One tub a year, the floor of a rover's welded aluminium frame. Datum: the suspension pin's axis at the floor's underside.

Two keel plates run lengthwise under the floor, 107 to 115 mm each side. End walls stand 570 mm ahead and 580 mm behind; from 170 mm ahead rearward the deck's underside is 92 mm up. Farther ahead a sloping nose deck is welded round the side walls; its underside falls to 23 mm at the front end. Moving posts pass 470 mm out. A crosswise bar, 64 × 25 mm, is centred 38 mm up and swings up to 7° each way with its buffers squeezed, reaching those posts. It sinks 5 mm as it does so. Its four buffer blocks stand 293 mm out and 84 mm fore and aft; two at once take 14 kN each.

Through the floor pass:
- the pin's 50 mm boss
- a 152.4 mm air duct, 372 mm ahead
- a 25.4 mm drain, 550 ahead and 85 right
- M8 screws of a 48 kg generator, 560 mm wide, at 250 each side, 232 and 512 ahead
- an M6 earth stud, 230 ahead and 315 left.

A bulkhead 170 mm ahead divides it; melt water must leave behind that too.

Floor and side walls are one sheet with two bends. That saves two long welds in the low corners, where water stands. I use 5052-H32, 3 mm thick, because it folds without cracking and welds well. All openings are laser-cut in the flat.

The tub is 700 mm wide outside and 1150 mm long. That takes the 560 mm generator, stays 120 mm clear of the posts, and brings the walls close to the buffer blocks. Each block can then be welded to floor and wall together, which spreads its 14 kN.

Each wall has a window for the bar, 156 × 44 mm with 5 mm corners. At 350 mm out, a 7° swing moves the bar 43 mm, and half its width adds about 31, so the 78 mm half-window just clears it. Under the level bar 7 mm are open; its sinking takes 5 and leaves 2.

Holes for welded pieces are 0.3 mm larger than the pieces. Two 11 mm holes on the centre line, 145 mm ahead and 550 mm behind, drain the rear part at both ends.

The part in build123d (millimetres):

```python
"""Tub."""

from typing import NamedTuple
from build123d import *

T3 = 3.04
WELD_PLAY = 0.3  # of what goes into a welded piece
BAR_Z = 928
DECK_Z = 985
TUB_X = 350
TUB_Z = 890
TUB_Y = (-570, 580)
EARTH_AT = (315, -230)
GENERATOR_Y = -372
DUCT_D = 152.4
DRAIN = (25.4, 1.5)
DRAIN_AT = (-85, -550)
DRAIN_HOLE, DRAIN_HOLE_YS = 11, (-145, 550)  # behind the bulkhead the tub drains at both ends, between the keel plates
CLEARANCE = {3: 3.4, 4: 4.5, 5: 5.5, 6: 6.6, 8: 9.0, 10: 11.0, 12: 13.5, 16: 17.5}
COUNTERBORE = {3: 7.0, 4: 8.5, 5: 9.5, 6: 11.5, 12: 20.0}
CAP = "ISO4762"
Z = Vector(0, 0, 1)
STANDING, HANGING = (Align.CENTER, Align.CENTER, Align.MIN), (Align.CENTER, Align.CENTER, Align.MAX)
CUT = Mode.SUBTRACT


def grid(xs, ys, zs):
    return [(x, y, z) for x in xs for y in ys for z in zs]


def both(v, about=0.0):
    return about - v, about + v


def facing(origin, z_dir):
    return Location(Plane(origin, z_dir=z_dir))


def outline(corners, plane=Plane.XY):
    """A sketch through corners (x, y) or (x, y, corner radius)."""
    area = sum(a[0] * b[1] - b[0] * a[1] for a, b in zip(corners, [*corners[1:], corners[0]]))
    with BuildSketch(plane) as sketch:
        Polygon(*[c[:2] for c in corners[:: 1 if area > 0 else -1]], align=None)
        for c in corners:
            if len(c) > 2:
                fillet(sketch.vertices().sort_by_distance((c[0], c[1], 0))[0], c[2])
    return sketch.sketch


def rounded(corners, radius):
    return [(*c[:2], radius) for c in corners]


def oblong(xs, ys, radius=0.0):
    corners = [(xs[0], ys[0]), (xs[1], ys[0]), (xs[1], ys[1]), (xs[0], ys[1])]
    return rounded(corners, radius) if radius else corners


def holes(d, points, way=Z, reach=60):
    """Holes through the points, reach to each side."""
    with Locations(*[facing(p, way) for p in points]):
        Cylinder(d / 2, 2 * reach, mode=CUT)


class Bolts(NamedTuple):
    """A pattern of screws: each seat is the face under a head, z out of the work; grip is what they pass before their thread bites.

    Every screw without a lock nut goes in with medium thread locker.
    """

    m: int
    length: float
    grip: float
    seats: list
    kind: str = CAP
    sunk: float = 0.0

    def moved(self, *places):
        return self._replace(seats=[place * seat for place in places for seat in self.seats])


def bolts(m, length, grip, points, out, kind=CAP, sunk=0.0):
    return Bolts(m, length, grip, [facing(p, out) for p in points], kind, sunk)


def clear(*patterns, at=Location()):
    """Clearance holes and counterbores, in a piece that is placed at 'at'."""
    for b in patterns:
        with Locations(*[at.inverse() * seat * Pos(0, 0, 0.5) for seat in b.seats]):
            Cylinder(CLEARANCE[b.m] / 2, b.grip + 1, align=HANGING, mode=CUT)
        if b.sunk:
            with Locations(*[at.inverse() * seat for seat in b.seats]):
                Cylinder(COUNTERBORE[b.m] / 2, b.sunk + 1, align=STANDING, mode=CUT)


TUB_AT = Pos(0, 0, TUB_Z)
GENERATOR_FEET = grid(both(250), both(140), [0])
EARTH_BOLT = bolts(6, 12, T3, [(*EARTH_AT, TUB_Z)], -Z)


def folded(line, thickness, radius):
    """Corners of a strip that lies to the left of line, with its bends rounded."""
    ways = [(Vector(*b) - Vector(*a)).normalized() for a, b in zip(line, line[1:])]
    near, far = [], []
    for k, point in enumerate(line):
        a, b = ways[max(k - 1, 0)], ways[min(k, len(ways) - 1)]
        other = Vector(*point) + Z.cross(a + b) * (thickness / (1 + a.dot(b)))
        radii = [] if k in (0, len(line) - 1) else [radius + thickness, radius][:: 1 if a.cross(b).Z > 0 else -1]
        near.append((*point, *radii[:1]))
        far.append((other.X, other.Y, *radii[1:]))
    return near + far[::-1]


AVERAGING_BOSS = 50

top = DECK_Z - T3 - TUB_Z
with BuildPart() as part:
    extrude(outline(folded([(-TUB_X, top), (-TUB_X, 0), (TUB_X, 0), (TUB_X, top)], T3, 4), Plane.XZ.offset(-TUB_Y[0])), TUB_Y[0] - TUB_Y[1])
    extrude(outline(oblong(both(78), (BAR_Z - TUB_Z - 20, BAR_Z - TUB_Z + 24), 5), Plane.YZ), 2 * TUB_X, both=True, mode=CUT)
    holes(CLEARANCE[8], [(x, y + GENERATOR_Y, 0) for x, y, _ in GENERATOR_FEET], reach=5)
    holes(DUCT_D + WELD_PLAY, [(0, GENERATOR_Y, 0)], reach=5)
    holes(AVERAGING_BOSS + WELD_PLAY, [(0, 0, 0)], reach=5)
    holes(DRAIN[0] + WELD_PLAY, [(*DRAIN_AT, 0)], reach=5)
    holes(DRAIN_HOLE, grid([0], DRAIN_HOLE_YS, [0]), reach=5)
    clear(EARTH_BOLT, at=TUB_AT)

result = part.part
```
